- Head of a thin temperature probe that hangs in a beaker: the finger grip, the stop that sets its depth, and the joint between sheath and lead.
- Hangs by its own weight, 0.2 N, in a holder 9 mm thick with a 5.7 mm hole, which has a 1 mm x 45° lead-in at both ends. It is lifted out and dropped in many times a day and should hang nearly upright.
- Sheath below: 4 mm tube with a 0.5 mm wall, to be held firmly.
- Bend-guard spring above: 6 mm outside, to be held over 6 mm.
- A sensor 2.8 mm across is threaded through from above after the sheath is fitted.
- Steam, water, 70% ethanol, wet fingers.
- 4,000 a year.

Everything here is round on one axis and lives in steam and ethanol, so the collar is turned from stainless 304.

The neck is 5.4 mm across, 0.3 mm less than the holder's hole, so it drops in freely and leans by about 2.5 degrees at most. It is 17 mm long and passes well through the 9 mm holder. Above it the body widens to 9.5 mm. The hole's lead-in opens to 7.7 mm, so the shoulder still rests on a ring 0.9 mm wide.

From below, a 4 mm bore takes the sheath 12 mm deep up to a step. The neck's wall there is 0.7 mm, thin enough to crimp. The sensor comes later and has only 0.2 mm to spare in the tube, so the crimp is closed over a 2.9 mm mandrel, put in from above. The bore between is 3 mm, the same as inside the tube, so the 2.8 mm sensor meets no ledge. A 6 mm seat at the top, 6 mm deep, takes the spring, and its rim, 0.5 mm thick at the top, is crimped in to hold it.

The grip is 19 mm high, with three shallow grooves for wet fingers and a cone up to the spring.

The model, in CadQuery:

```python
"""Probe collar."""

import cadquery as cq

COLLAR_D, COLLAR_H, COLLAR_CONE, NECK_D, NECK_L = 9.5, 19, 3, 5.4, 17
BANDS, BAND_DEPTH = [(9, 11.5), (13.3, 14.4), (16.2, 17.3)], 0.25
SHEATH_D = 4
SHEATH_WALL = 0.5
SHEATH_GRIP = 12
GUARD_D = 6
GUARD_GRIP = 6
GUARD_Z = COLLAR_H + COLLAR_CONE - GUARD_GRIP

r, neck, top, seat, bore = COLLAR_D / 2, NECK_D / 2, COLLAR_H + COLLAR_CONE, SHEATH_GRIP - NECK_L, SHEATH_D / 2 - SHEATH_WALL
bands = [p for a, b in BANDS for p in ((r, a), (r - BAND_DEPTH, a), (r - BAND_DEPTH, b), (r, b))]

result = (
    cq.Workplane("XZ")
    .polyline([
        (SHEATH_D / 2, -NECK_L), (neck, -NECK_L), (neck, 0), (r, 0),
        *bands,
        (r, COLLAR_H), (GUARD_D / 2 + 0.5, top), (GUARD_D / 2, top),
        (GUARD_D / 2, GUARD_Z), (bore, GUARD_Z), (bore, seat), (SHEATH_D / 2, seat),
    ])
    .close()
    .revolve(360, (0, 0, 0), (0, 1, 0))
)
```
